A floor robot's rear squeegee blade is clamped against a curved bar, and this part does the clamping. Heights are from the floor, in mm.

- The bar's rear face is an arc of 490 radius over 25.5° each side of the middle. After a flat of 3.4 it turns forward by 34.5° on a 30 radius and runs on flat.
- The rubber blade lies on that face, 3 thick. The bar stands from 20 to 45; below it the blade must bend freely.
- Six M4 threads in the bar are spaced 10° along the arc, symmetrical about the middle, at height 33.
- Beyond the last screws the blade's tips must be held against the front blade's ends, 235 each side of the middle, squeezing them by 0.5. Vacuum is up to 100 mbar.
- Dirty water and neutral detergent.
- 200 a year.

Screws alone would pinch the rubber at six points about 86 mm apart and let it gape between them. A continuous strip spreads their force. Stainless steel 1.5 mm thick is laser cut flat, holes included. Its edges are then brushed to break them by 0.3 mm, because the rubber bends over the lower one and hands touch the ends; the program draws them square. The long arc is rolled. The two end bends are too short for rolls, 20 mm with 15 mm of flat beyond, and are pressed over a former. The steel resists the dirty water without a coating.

The strip follows the bar's face at the blade's thickness: 493 mm inside radius along the arc, and 33 mm round the two bends. Formed to the bar's own 490 and 30 mm it wouldn't lie evenly on the rubber.

It doesn't stop at the last screws. Each end carries on round the bend and along the flat as far as the front blade's end. There it backs the soft tip and keeps the 0.5 mm squeeze that shuts the suction channel.

It is 23 mm tall, from 21 to 44 mm, just inside the bar's edges, so the blade below is free to bend. The holes are 4.5 mm.

CAD program (build123d, mm):

```python
"""Rear strap. It reaches to the front blade's ends, and holds the rear blade's tips against them."""

from math import radians, sin, sqrt
from build123d import *

LEFT, RIGHT = SIDES = (-1, 1)
CLEAR = {3: 3.4, 4: 4.5, 5: 5.5, 6: 6.6, 8: 9, 10: 11}  # clearance holes, ISO 273
RUBBER = 3
BLADE_X, BLADE_R, BLADE_HALF, BLADE_STEP, BLADE_SCREWS = (671, 711), (830, 490), 235, (5.4, 10), 6  # front, rear
TIP_FROM, TIP_ANGLE, TIP_R = 25.5, 60, 30  # past its last screws the rear blade leaves its arc and turns forward, round the bar's bevelled ends
TIP_SQUEEZE = 0.5
BAR_Z, STRAP_T, BLADE_SCREW_Z = (20, 45), 1.5, 33


def seat(point, way, x=None):
    """A place whose z points along way."""
    return Location(Plane(origin=point, x_dir=x, z_dir=way))


BLADE_SEATS = [[Pos(x - r, 0, BLADE_SCREW_Z) * Rot(0, 0, step * (k - (BLADE_SCREWS - 1) / 2)) * seat((r, 0, 0), (way, 0, 0)) for k in range(BLADE_SCREWS)]
               for x, r, step, way in zip(BLADE_X, BLADE_R, BLADE_STEP, SIDES)]


def along_z(sketch, zs, mode=Mode.ADD):
    """Extrudes a sketch in (x, y)."""
    extrude(Plane.XY.offset(zs[0]) * sketch, zs[1] - zs[0], dir=(0, 0, 1), mode=mode)


def holes(places, d, depth=20):
    with Locations(*places):
        Hole(d / 2, depth)


def front_point(y):
    """The point of the bar's front face at y."""
    return Vector(BLADE_X[0] - BLADE_R[0] + sqrt(BLADE_R[0] ** 2 - y * y), y)


def tip_point(side, out, lap):
    """The point that lies out away from the bar's bevel, and lap past the front blade's end."""
    return front_point(side * BLADE_HALF) + Vector(out - TIP_SQUEEZE, side * lap).rotate(Axis.Z, side * TIP_ANGLE)


def rear_line(out, lap):
    """The line out away from the bar's rear face: an arc, and at each end a short flat, a bend and a straight tip."""
    centre, r = Vector(BLADE_X[1] - BLADE_R[1], 0), BLADE_R[1] + out
    CenterArc(centre, r, -TIP_FROM, 2 * TIP_FROM)
    for s in SIDES:
        start, end = centre + Vector(r, 0).rotate(Axis.Z, s * TIP_FROM), tip_point(s, out, lap)
        run = (end - start).rotate(Axis.Z, -s * TIP_ANGLE).X / sin(radians(TIP_ANGLE - TIP_FROM))
        FilletPolyline(start, start + Vector(0, s * run).rotate(Axis.Z, s * TIP_FROM), end, radius=TIP_R + out)


def rear_strip(start, t, zs, lap):
    """A strip on the rear face of the bar and round its ends, start away from it."""
    with BuildSketch() as plan:
        with BuildLine():
            rear_line(start, lap)
            rear_line(start + t, lap)
            for s in SIDES:
                Line(tip_point(s, start, lap), tip_point(s, start + t, lap))
        make_face()
    along_z(plan.sketch, zs)
    holes(BLADE_SEATS[1], CLEAR[4], 8)


with BuildPart() as part:
    rear_strip(RUBBER, STRAP_T, (BAR_Z[0] + 1, BAR_Z[1] - 1), 0)

result = part.part
```
